- Joins a spray tank's outlet to the pump's suction hose, and comes off by hand so that the strainer can be rinsed.
- Datum: the end face of the tank's outlet neck, which points down.
- The neck has an M42 x 4 outside thread over the 18 mm behind that face, then a plain relief. Its bore is 24 mm and its flat end 36.6 mm across. A flange of 54 mm lies 24 mm behind the face.
- The strainer's brim, 27 mm across and 0.2 mm thick, is clamped between neck and cap.
- An O-ring of 28 x 2.5 mm seals outside the brim.
- The hose's elbow has a G1/4 thread, 7 mm long.
- Light suction, chemicals.
- 200 needed each year.

An air leak here would starve the pump, so the seal mustn't depend on how hard someone tightens the cap. The cap stops on the strainer's thin brim, and the O-ring lies in a groove 1.8 mm deep. With the brim's 0.2 mm the ring has 2.0 mm for its 2.5 mm cord: a squeeze of a fifth, every time. The groove is 3.2 mm wide, so the ring has room to flatten.

The end wall is 8 mm thick, which gives the elbow's 7 mm thread its full hold. The port runs through the middle and leaves a flat face round it to press on the brim.

The cap is turned from polypropylene bar, which stands the chemicals, and the groove and flutes are milled. It is 52 mm across, a little less than the neck's flange, with twelve flutes for grip. The 18 mm skirt holds three turns of thread behind a 6 mm recess for the tool's run-out.

The part in CadQuery (millimetres):

```python
"""Outlet cap, drawn upside down: z points down in use, and z = 0 is the cap's ceiling, which the strainer's brim keeps 0.2 mm below the neck's end face."""

import cadquery as cq

OUTLET_D = 42
NECK_RELIEF = 6
THREAD_CLEAR = 0.2
CAP_WALL = 5
CAP_SKIRT = 18
CAP_BAND = 6
CAP_EDGE = 1
CAP_FLUTES = 12
FLUTE_D = 10
FLUTE_DEPTH = 1.5
O_RING_BORE = 28
O_GROOVE_W = 3.2
O_GROOVE_DEPTH = 1.8
PORT_D = 13.16
OUTLET_TOP = 8


def screw_cap(d, top):
    """A fluted cap whose ceiling lies at z = 0, with the thread's relief under it."""
    r, relief = d / 2 + CAP_WALL, d / 2 + 2 * THREAD_CLEAR
    flutes = (
        cq.Workplane("XY", origin=(0, 0, top))
        .polarArray(r - FLUTE_DEPTH + FLUTE_D / 2, 0, 360, CAP_FLUTES)
        .circle(FLUTE_D / 2)
        .extrude(-(top + CAP_SKIRT - CAP_BAND))
    )
    return (
        cq.Workplane("XZ")
        .polyline([
            (0, 0),
            (relief, 0),
            (relief, -NECK_RELIEF),
            (d / 2, -NECK_RELIEF),
            (d / 2, -CAP_SKIRT),
            (r, -CAP_SKIRT),
            (r, top - CAP_EDGE),
            (r - CAP_EDGE, top),
            (0, top),
        ])
        .close()
        .revolve(360, (0, 0, 0), (0, 1, 0))
        .cut(flutes)
    )


def ring(outer, bore, thickness):
    return cq.Workplane("XY").circle(outer / 2).circle(bore / 2).extrude(thickness)


cap = (
    screw_cap(OUTLET_D, OUTLET_TOP)
    .cut(ring(O_RING_BORE + 2 * O_GROOVE_W, O_RING_BORE, O_GROOVE_DEPTH))
    .cut(cq.Workplane("XY").circle(PORT_D / 2).extrude(OUTLET_TOP))
)

result = cap
```
